This is the top of a shaker's case, under an orbiting tray. Millimetres; z from the bench, x = y = 0 at the orbit's centre, front at -y.

- Lower housing: seam z 61, falling 22.5° forward of y -182; 260 wide, y -257 to 167; along the seam a tongue stands 2.5 high, 1.5 in from the outside. Screws 3.5 x 13 rise from towers that end at z 70 at (±110; 152, 49, -98) and (-25, 149), z 43 at (±110, -232), z 38 at (±35, -242).
- Stand-offs, 7 across flats, pass through at (±50, ±64), orbit radius 1.5. Their rubber caps: skirt bore 30, edge z 88.5, roof z 91.5; hub 12 across from z 87 to 89, widening to 17 at the roof.
- Moving parts inside reach up to z 80.2.
- Panel slopes 22.5° from y -167, z 86. Along it: film 244 x 85 x 0.25; under it a display filter 74 x 20 x 1 at (-24.75, -38.5); windows 31 x 13.5 at (-42.5, -38.5), (-7, -38.5); switches at (-52.5, -64.5), (-35, -58), (-35, -71), (-17, -64.5), (0.5, -58), (0.5, -71), (21, -69.5); lamps at (-43.5, -64.5), (31, -64.5).
- Board face 9.5 deep; screws 76 x 56 apart, 3 x 2, about (-17.5, -46.5).
- Spills, ethanol, mains inside; 3,000 yearly.

Deck, sloped panel, collars and bosses in one piece call for injection moulding, in flame-retardant PC-ABS because mains lies beneath. The side walls are 3 mm.

Under the tray the deck is recessed by 1 mm and is 2.5 mm thick. Its underside at z 82.5 leaves 2.3 mm over the moving parts. Round each stand-off a collar rises 5 mm above the recess. Its 20 mm bore leaves over 4 mm beside the orbiting hexagon, and about 1.2 mm between its rim and the cap's widening hub. Its 24 mm outside leaves about 1.5 mm inside the cap's skirt, so liquid has to climb to get in.

Panel openings run along the mould's vertical pull, not square to the slope, so they need no slides. The film lies flush in a recess, with a pocket round each key where it stays unglued and can flex. The board's bosses are oval for the same pull; their slanted pilot holes cannot be cored this way and are drilled in a jig.

The model, in CadQuery:

```python
"""Upper housing."""

from math import cos, radians, sqrt, tan
import cadquery as cq

UP = cq.Vector(0, 0, 1)
DOWN = cq.Vector(0, 0, -1)
BODY_W, REAR_Y, NOSE_Y = 260, 167, -257
NOSE_R, NOSE_CORNER_R, REAR_CORNER_R, EDGE_R = 1000, 16, 9, 3
SEAM_Z = 61
DECK_Z = 86
SLOPE, KNEE_Y, CREASE_Y = 22.5, -182, -167  # seam and deck turn down toward the nose
WALL, ROOF, DRAFT = 3, 3.5, 1
ROOT_R = 1
SEAM_GAP = 0.6
TONGUE_H, TONGUE_IN, MOULD_PLAY = 2.5, 1.5, 0.25  # the housings overlap inside the seam
UPPER_LEAN = (3.2, 1.6, 3.2)
SIDE_BULGE = 0.2  # of the lean
RECESS_W, RECESS_L, RECESS_DEPTH = 225, 306, 1
COLLAR_BORE, COLLAR_WALL, COLLAR_H = 20, 2, 4  # spill rims round the stand-offs, above the deck
BOSS_H = 13
TOWERS = [(s * x, y) for s in (-1, 1) for x, y in ((110, 152), (110, 49), (110, -98), (110, -232), (35, -242))] + [(-25, 149)]
PANEL = cq.Location((0, CREASE_Y, DECK_Z), (1, 0, 0), SLOPE)
FILM_W, FILM_TOP, FILM_FRONT, FILM_R, FILM_T, EMBOSS_H = 244, -4.5, -89.5, 7, 0.25, 0.5
GROUPS = (-42.5, -7)  # speed and time
WINDOWS = [(x, -38.5) for x in GROUPS]
WINDOW_W = 31
WINDOW_H = 13.5
KEYS = [(x + dx, y, 12) for x in GROUPS for dx, y in ((-10, -64.5), (7.5, -58), (7.5, -71))] + [(21, -69.5, 14.5)]  # x, y, size
KEY_PLAY = 0.25
KEY_POCKET = 0.8
SWITCH_H = 9.5
LAMPS, LAMP_D = [(-43.5, -64.5), (31, -64.5)], 2.5  # running and standby
LENS_AT, LENS_W, LENS_H, LENS_R, LENS_T = (sum(GROUPS) / 2, WINDOWS[0][1]), 74, 20, 2, 1
BOARD_AT = (-17.5, -46.5)
BOARD_DEPTH = SWITCH_H + FILM_T - EMBOSS_H + KEY_PLAY
ON_BOARD = PANEL * cq.Location((0, 0, -BOARD_DEPTH))
BOARD_SCREWS = [(BOARD_AT[0] + dx, BOARD_AT[1] + dy) for dx in (-76, 0, 76) for dy in (-28, 28)]
PILOT_D = 2.4
PILOT_L = 7.8
STANDOFFS = [(x, y) for x in (-50, 50) for y in (-64, 64)]


def rounded(wire, r, corners=None):
    """The face inside a wire, with the selected corners rounded."""
    face = cq.Face.makeFromWires(wire)
    return face.fillet2D(r, cq.Workplane(obj=face).vertices(corners).vals())


def rounded_rect(w, h, r):
    return rounded(cq.Workplane().rect(w, h).val(), r)


def nosed(half, top, front):
    """A wire with straight sides and an arched nose."""
    end = front + NOSE_R - sqrt(NOSE_R**2 - half**2)
    return (
        cq.Workplane()
        .moveTo(-half, end)
        .threePointArc((0, front), (half, end))
        .lineTo(half, top)
        .lineTo(-half, top)
        .close()
        .val()
    )


def outline(knee, z, side, nose, rear, inset=0):
    """A housing's plan as a ring and two faces: level behind the knee and sloping before it."""
    half = BODY_W / 2 - side - inset
    reach = (knee - NOSE_Y - nose - inset) / cos(radians(SLOPE))
    rect = cq.Workplane().rect(2 * half, REAR_Y - rear - inset - knee, centered=(True, False)).val()
    back = rounded(rect, REAR_CORNER_R - min(inset, WALL), ">Y").moved(cq.Location((0, knee, z)))
    front = rounded(nosed(half, 0, -reach), NOSE_CORNER_R - inset, "<Y").moved(cq.Location((0, knee, z), (1, 0, 0), SLOPE))
    ring = [edge for edge in back.Edges() + front.Edges() if abs(edge.Center().y - knee) > 0.01]
    return cq.Wire.assembleEdges(ring), back, front


def lofted(*plans):
    """The solid through several such plans."""
    sides = cq.Solid.makeLoft([plan[0] for plan in plans])
    shell = cq.Shell.makeShell([*sides.Faces(), *plans[0][1:], *plans[-1][1:]])
    return cq.Solid.makeSolid(shell).fix()


def seam_band(low, high, inset):
    """A drafted plug that follows the seam, from low to high above it."""
    return lofted(*[outline(KNEE_Y, SEAM_Z + h, 0, 0, 0, inset + h * tan(radians(DRAFT))) for h in (low, high)])


def upper_body(inset=0, roof=0):
    rows = zip((0, 0.5, 1), (0, 0.5 - SIDE_BULGE, 1))
    low, high = SEAM_Z + SEAM_GAP, DECK_Z - roof
    return lofted(*[outline(KNEE_Y + t * (CREASE_Y - KNEE_Y), low + t * (high - low), *[k * v for v in UPPER_LEAN], inset) for t, k in rows])


def boss_z(y):
    """Where a tower of the lower housing meets its boss in the upper one."""
    return round(DECK_Z - ROOF - BOSS_H - max(CREASE_Y - y, 0) * tan(radians(SLOPE)))


def pin(d, h, root, direction=UP, draft=DRAFT):
    """A drafted round boss or hole that is d across at its free end."""
    return cq.Solid.makeCone(d / 2 + h * tan(radians(draft)), d / 2, h, cq.Vector(*root), direction)


def film_outline(grow=0):
    return rounded(nosed(FILM_W / 2 + grow, FILM_TOP + grow, FILM_FRONT - grow), FILM_R + grow)


def roof_bosses():
    root = DECK_Z - ROOF + 1
    pins = [pin(7, root - boss_z(y), (x, y, root), DOWN) for x, y in TOWERS]
    pins += [pin(COLLAR_BORE + 2 * COLLAR_WALL, ROOF - 1 + COLLAR_H, (x, y, root)) for x, y in STANDOFFS]
    above = cq.Workplane(cq.Plane(PANEL * cq.Location((0, 0, -ROOF / 2)))).rect(2 * BODY_W, 400).extrude(100)
    bosses = cq.Workplane(obj=cq.Compound.makeCompound(pins)).cut(above)
    rise = BOARD_DEPTH - 2
    top_w = 6 + 2 * rise * tan(radians(DRAFT))
    for x, y in BOARD_SCREWS:  # oval bosses leave along the mould's pull and hold slanted screws
        oval = (
            cq.Workplane(cq.Plane(ON_BOARD * cq.Location((x, y - 1.2, 0))))
            .slot2D(2.4 + 6, 6, 90)
            .transformed(offset=(0, rise * tan(radians(SLOPE)), rise))
            .slot2D(2.4 + top_w, top_w, 90)
            .loft()
        )
        bosses = bosses.union(oval)
    return bosses


def pulled(face, place, depth, height=2):
    """A prism along the mould's pull, from a face that lies depth below the panel."""
    x, y = place
    return cq.Solid.extrudeLinear(face.moved(PANEL * cq.Location((x, y, -depth))), cq.Vector(0, 0, height))


def roof_openings():
    """Recesses and openings of the panel and the collars' bores; all run along the mould's pull."""
    film = pulled(film_outline(0.3), (0, 0), FILM_T)
    openings = [pulled(rounded_rect(LENS_W + 0.6, LENS_H + 1.4, LENS_R), LENS_AT, FILM_T + LENS_T)]
    for x, y, size in KEYS:  # the film is unglued round each key, so that it gives at 4 N
        openings.append(pulled(rounded_rect(size + 4, size + 4, 3), (x, y), FILM_T + KEY_POCKET))
    window = rounded_rect(WINDOW_W + 0.5, WINDOW_H + 2.5, 1)
    key = rounded_rect(10, 10, 2)
    lamp = cq.Face.makeFromWires(cq.Workplane().circle(LAMP_D / 2 + 0.5).val())
    for face, places in ((window, WINDOWS), (key, [k[:2] for k in KEYS]), (lamp, LAMPS)):
        for place in places:
            openings += [pulled(face, place, 2, height) for height in (2.5, -2.5)]
    openings += [pin(COLLAR_BORE, ROOF + COLLAR_H, (x, y, DECK_Z + COLLAR_H), DOWN) for x, y in STANDOFFS]
    return cq.Workplane(obj=film.fuse(*openings).clean())


def round_top(body, r):
    return cq.Workplane(obj=body).faces().filter(lambda face: face.normalAt().z > 0.8).edges().fillet(r)


def seam_groove():
    return seam_band(0, TONGUE_H + 0.3, TONGUE_IN - MOULD_PLAY)


def upper_room():
    return round_top(upper_body(WALL, ROOF), ROOT_R)


def upper_moulding():
    recess = cq.Solid.extrudeLinear(
        rounded_rect(RECESS_W, RECESS_L, 3).moved(cq.Location((0, 0, DECK_Z))), cq.Vector(0, 0, -RECESS_DEPTH), 15
    )
    housing = (
        round_top(upper_body(), EDGE_R)
        .cut(cq.Workplane(obj=recess))
        .cut(upper_room())
        .cut(cq.Workplane(obj=seam_groove()))
        .union(roof_bosses())
    )
    ceiling = max(housing.faces("-Z").vals(), key=lambda face: face.Area())
    roots = [edge for wire in ceiling.innerWires() for edge in wire.Edges()]
    housing = housing.newObject(roots).fillet(ROOT_R).cut(roof_openings())
    pilots = [pin(2.7, BOSS_H - 1, (x, y, boss_z(y)), draft=0.5) for x, y in TOWERS]
    return housing.cut(cq.Workplane(obj=cq.Compound.makeCompound(pilots)))


screw_holes = cq.Workplane(cq.Plane(ON_BOARD)).pushPoints(BOARD_SCREWS).circle(PILOT_D / 2).extrude(PILOT_L)

result = upper_moulding().cut(screw_holes)
```
